Inside a rover's sensor pedestal, an inertial unit and a forward camera need a common base above a flat lid. The origin is on the lid, under the middle of this part; +y points backward.

- Both sensors stand 27 mm above the lid, which puts the camera's axis at 57 mm.
- The inertial unit (42 × 57 mm, 55 g) has M3 threads in its base at (-43, -31), (-59, 9) and (-27, 9).
- The camera (60 wide, 54 deep, 60 high, 0.3 kg) has M3 threads in its base at (10, 0) and (50, 0). Its lens reaches forward to y -54.
- The lid has M4 threads at (±60, ±53), reached only from above.
- The pedestal leaves 158 mm of width and 101 mm of height.
- Shocks: 3 g, about 10 N in all.
- 30 a year.

Sensor screws enter from below and lid screws from above. A folded hat answers both: the sensors are screwed on at the bench, then the whole shelf goes onto the lid by its two outward feet.

Four loose pillars under a flat plate would do the same job with more pieces. One laser-cut blank of 2 mm 5052 aluminium with four folds is enough for a 10 N load, and weighs about 0.13 kg.

The top is 84 mm long, 76 mm of it flat between the bends. It carries the camera and all but the front 3.5 mm of the inertial unit, which stands out over the front bend; the unit's three screws all lie on the flat. It stands at 27 mm, which leaves 25 mm beneath for the screw heads. Each foot reaches 17 mm out, with its 4.5 mm holes clear of the upright walls and of the camera's lens. At 154 mm wide, the shelf passes between the pedestal's flanges with 2 mm on each side.

The model, in CadQuery:

```python
"""Sensor shelf."""

import cadquery as cq

BOTH = (-1, 1)
CLEAR = {3: 3.4, 4: 4.5, 5: 5.5, 6: 6.6, 8: 9, 10: 11}
SHEET, BEND_R = 2, 2
SENSOR_SHELF_W, SENSOR_SHELF_L, SENSOR_SHELF_H, SENSOR_SHELF_Y, SENSOR_FOOT = 154, 84, 27, -131, 17
SENSOR_SHELF_SCREWS = [(s * 60, e * 53) for s in BOTH for e in BOTH]
IMU_AT, IMU_HOLES = (-43, -144), [(0, -18), (-16, 22), (16, 22)]
CAMERA_AT, CAMERA_HOLES = (30, -131), [(-20, 0), (20, 0)]

y, h = SENSOR_SHELF_L / 2, SENSOR_SHELF_H


def bends(*heights):
    """Picks the bend corners at the given heights, leaving out the ends of the feet."""
    return lambda e: abs(e.Center().y) < y + 1 and any(abs(e.Center().z - z) < 0.01 for z in heights)


near = [(y + SENSOR_FOOT, SHEET), (y, SHEET), (y, h), (-y, h), (-y, SHEET), (-y - SENSOR_FOOT, SHEET)]
far = [
    (y + SENSOR_FOOT, 0),
    (y - SHEET, 0),
    (y - SHEET, h - SHEET),
    (-y + SHEET, h - SHEET),
    (-y + SHEET, 0),
    (-y - SENSOR_FOOT, 0),
]

shelf = (
    cq.Workplane("YZ")
    .polyline(near + far[::-1])
    .close()
    .extrude(SENSOR_SHELF_W / 2, both=True)
)
shelf = shelf.edges("|X").filter(bends(0, h)).fillet(BEND_R + SHEET)
shelf = shelf.edges("|X").filter(bends(SHEET, h - SHEET)).fillet(BEND_R)

shelf = (
    shelf.copyWorkplane(cq.Workplane("XY", origin=(0, 0, SHEET)))
    .pushPoints(SENSOR_SHELF_SCREWS)
    .hole(CLEAR[4], SHEET)
    .copyWorkplane(cq.Workplane("XY", origin=(IMU_AT[0], IMU_AT[1] - SENSOR_SHELF_Y, h)))
    .pushPoints(IMU_HOLES)
    .hole(CLEAR[3], SHEET)
    .copyWorkplane(cq.Workplane("XY", origin=(CAMERA_AT[0], CAMERA_AT[1] - SENSOR_SHELF_Y, h)))
    .pushPoints(CAMERA_HOLES)
    .hole(CLEAR[3], SHEET)
)

result = shelf
```
